Every battery change pushes and pulls the power plug of this racing quadcopter with up to 60 N. The part holds the plug on the lower plate. Datum in mm: centre of the plate's top face, tail to -y.

- XT60 plug: 15.6 wide, 8.1 high, lying on the plate at x 0, from y -73.5 to -57.5. A groove 9.6 wide, 3 long and 0.6 deep crosses its top at y -61.5.
- Plate: holes at x ±10.8, y -63.4, each in a cone socket 5.4 wide and 0.8 deep. M2.5 screws reach 8 above the plate.
- Arm roots of radius 7.5 stand at x ±17.8, y -54.
- Overhead, the roof is an arc of radius 177, 25.8 high at y 0.
- The plate's end has radius 25 about y -45.
- Outdoor use, 60 °C in storage; 100 a year.

The plug must neither lift nor slide, so the part is a bridge over it. The opening is 16 mm wide and drawn exactly as high as the plug, 8.1 mm. That alone does not rule out play: a print 0.1 mm too high lets the plug lift by as much. Where the plug is loose under the bridge, a strip of tape on its top, beside the groove, must fill the gap before the two screws are tightened.

Friction alone should not take the 60 N. A rib, 9.2 x 2.7 and 0.5 mm deep, enters the plug's groove with 0.15 mm of play at each side. If it took the whole load, its 4.6 mm² face would see 13 MPa.

Cones under the feet fit the plate's sockets and keep the same load off the screws. These form threads in 2.1 mm pilots, 10.8 mm deep, drilled to size.

The outside is set by its surroundings: hollows 0.3 mm clear of the arm roots, and a top that follows the roof 0.5 mm below it. The part is PETG for the storage heat, printed on its flat front, so that the bridge needs no support.

CAD program (build123d, mm):

```python
"""Connector holder. A bridge that holds the XT60 down on the deck; a rib in the plug's grip takes the push and pull of plugging."""

import math
from build123d import *

PLATE_L = 140
PLATE_W = 50
LEAD_IN = 0.3
ARCH_R, CROWN = 177, 25.8  # underside of the upper plate: its radius, and its height over the deck
ROOT_X = 17.8
ROOT_Y = 54
ROOT_R = 7.5
ARM_PILOT = 2.1
XT_W = 15.6
XT_H = 8.1
XT_PITCH = 7.2
XT_KEY_Y, XT_KEY_L, XT_KEY_DEEP = -61.5, 3, 0.6
SPIGOT_D, SPIGOT_H = 5.2, 0.8  # cones under the holder's feet
HOLDER_W, HOLDER_FRONT, HOLDER_R, HOLDER_SCREW_X, HOLDER_SCREW_Y, HOLDER_PILOT_DEEP = 27.4, -58.5, 24.6, 10.8, -63.4, 10
LOW = (Align.CENTER, Align.CENTER, Align.MIN)
HIGH = (Align.CENTER, Align.CENTER, Align.MAX)


def arch(y, over=0):
    """Height over the deck of the upper plate's underside, or of a face that lies `over` above it."""
    return CROWN - ARCH_R + math.sqrt((ARCH_R + over) ** 2 - y * y)


HOLDER_SCREWS = [(side * HOLDER_SCREW_X, HOLDER_SCREW_Y) for side in (-1, 1)]
END_Y = (PLATE_L - PLATE_W) / 2


def under_arch(over=0):
    """All that lies under the arch, with the deck at z = 0."""
    with BuildPart(mode=Mode.PRIVATE) as room:
        with BuildSketch(Plane.YZ):
            with BuildLine():
                ThreePointArc((-80, arch(80, over)), (0, arch(0, over)), (80, arch(80, over)))
                Polyline((80, arch(80, over)), (80, -1), (-80, -1), (-80, arch(80, over)))
            make_face()
        extrude(amount=40, both=True)
    return room.part


def pilot(d, depth):
    """A hole upward from z = 0, with its lead-in."""
    return turned((0, 0), (d / 2 + LEAD_IN, 0), (d / 2, LEAD_IN), (d / 2, depth), (0, depth))


def turned(*profile):
    """A solid of revolution about z through (radius, z) corners."""
    with BuildPart(mode=Mode.PRIVATE) as solid:
        with BuildSketch(Plane.XZ):
            with BuildLine():
                Polyline(*profile, close=True)
            make_face()
        revolve(axis=Axis.Z)
    return solid.part


with BuildPart() as holder:
    with BuildSketch():
        with Locations((0, -END_Y)):
            Circle(HOLDER_R)
        with Locations((0, HOLDER_FRONT)):
            Rectangle(HOLDER_W, PLATE_W, align=(Align.CENTER, Align.MAX), mode=Mode.INTERSECT)
        with Locations((ROOT_X, -ROOT_Y), (-ROOT_X, -ROOT_Y)):
            Circle(ROOT_R + 0.3, mode=Mode.SUBTRACT)
    extrude(amount=CROWN)
    add(under_arch(-0.5), mode=Mode.INTERSECT)
    chamfer(holder.edges().sort_by(Axis.Z)[-1], 0.6)
    with Locations((0, HOLDER_FRONT)):
        Box(XT_W + 0.4, PLATE_W, XT_H, align=LOW, mode=Mode.SUBTRACT)
    with Locations((0, XT_KEY_Y, XT_H)):
        Box(XT_PITCH + 2, XT_KEY_L - 0.3, XT_KEY_DEEP - 0.1, align=HIGH)
    with Locations(*HOLDER_SCREWS):
        Cone(SPIGOT_D / 2 - SPIGOT_H, SPIGOT_D / 2, SPIGOT_H, align=HIGH)
    with Locations(*[(x, y, -SPIGOT_H) for x, y in HOLDER_SCREWS]):
        add(pilot(ARM_PILOT, SPIGOT_H + HOLDER_PILOT_DEEP), mode=Mode.SUBTRACT)

result = holder.part
```
